The punch rolls over the barrel of a 15 mm ring snap, 3.3 to 4 mm across, against a die below it. It sits on the upper jaw of hand pliers.

Measure from its seat on the jaw, a milled flat that runs from about 3.8 mm in front of the punch's axis to about 5 mm behind it, where the jaw's first tooth is cut, with a 4.1 mm hole, 1.5 mm deep, on the axis. The rolling face has to stand 10 mm off the seat. The snap's outer parts are 15 mm across and need to be cleared around the barrel.

Load: 2.5 kN along the axis at each snap. The jaw is an alloy-steel forging that is hardened to 50 HRC in oil after the punch is on it. The user never removes the punch. Damp air, oiled. We build 50,000 a year.

Everything about this piece is round, so it is cold headed, in C45. That steel can be welded to the jaw with preheat and then hardens in the jaw's quench.

A 4 mm spigot, 1.2 mm long, drops into the jaw's hole and centres the punch for welding. The foot is 11 mm across and flares to the 16.5 mm disc over 1.5 mm of height, which leaves a groove for the bead. The foot reaches past the flat, by 5.5 - 3.8 = 1.7 mm in front and 5.5 - 5 = 0.5 mm behind, so the bead runs along its two sides only, about 10 mm on each. That will do, since the load presses the foot onto the flat and the bead only has to hold it there.

From the disc a 6 mm pin rises 5 mm to the rolling face and keeps the disc off the snap's outer parts. At 2.5 kN it carries 2500 / 28.3 = 88 MPa.

The point tapers, up to 3.4 mm across at its root, so it finds the barrel and spreads it. Round it runs a groove 5.2 mm across and 0.4 mm deep, with rounded corners, which turns the rim outward. There are no undercuts, so the heading tools draw straight off.

The model, in OpenSCAD:

```openscad
// Punch.

$fn = 96;

TOOL_D = 16.5;
WELD_D = 11;
SPIGOT_D = 4;
SPIGOT = 1.2;
PUNCH_CONE = 1.5;
PUNCH_DISC = 3.5;
PUNCH_PIN_D = 6;
PUNCH_PIN = 5;
POINT_D = 3.4;
POINT = 1.2;
// the groove round the point, which rolls the barrel's rim over
ROLL_D = 5.2;
ROLL_DEPTH = 0.4;
PUNCH_FACE = PUNCH_CONE + PUNCH_DISC;
PUNCH_END = PUNCH_FACE + PUNCH_PIN;

WELD_FOOT = [
    [WELD_D / 2, 0, 0],
    [SPIGOT_D / 2, 0, 0],
    [SPIGOT_D / 2, -SPIGOT, 0.4],
    [0, -SPIGOT, 0]
];
PUNCH = concat([
    [0, PUNCH_END + POINT, 0],
    [POINT_D / 3, PUNCH_END + POINT, 1.2],
    [POINT_D / 2, PUNCH_END - ROLL_DEPTH, 0.4],
    [ROLL_D / 2 - 0.25, PUNCH_END - ROLL_DEPTH, 0.4],
    [ROLL_D / 2, PUNCH_END, 0],
    [PUNCH_PIN_D / 2, PUNCH_END, 0.2],
    [PUNCH_PIN_D / 2, PUNCH_FACE, 0.5],
    [TOOL_D / 2, PUNCH_FACE, 0.2],
    [TOOL_D / 2, PUNCH_CONE, 0]
], WELD_FOOT);

function xz(corner) = [corner[0], corner[1]];
function unit(v) = v / norm(v);

// Arc of the given radius that rounds a corner between its two neighbours.
function rounded(before, corner, after, radius) =
    let (
        back = unit(before - corner),
        ahead = unit(after - corner),
        turn = atan2(cross(-back, ahead), -back * ahead),
        centre = corner + unit(back + ahead) * radius / cos(turn / 2),
        start = corner + back * radius * tan(abs(turn) / 2) - centre,
        from = atan2(start[1], start[0]),
        steps = ceil($fn * abs(turn) / 360)
    )
    [for (i = [0 : steps])
        let (a = from + turn * i / steps)
        centre + radius * [cos(a), sin(a)]];

// Closed profile through [x, z, radius] corners; the first and last stay sharp.
module outline(corners) {
    last = len(corners) - 1;
    polygon([
        for (i = [0 : last])
            let (corner = xz(corners[i]), radius = corners[i][2])
            each (i == 0 || i == last || radius == 0
                ? [corner]
                : rounded(xz(corners[i - 1]), corner, xz(corners[i + 1]), radius))
    ]);
}

rotate_extrude() outline(PUNCH);
```
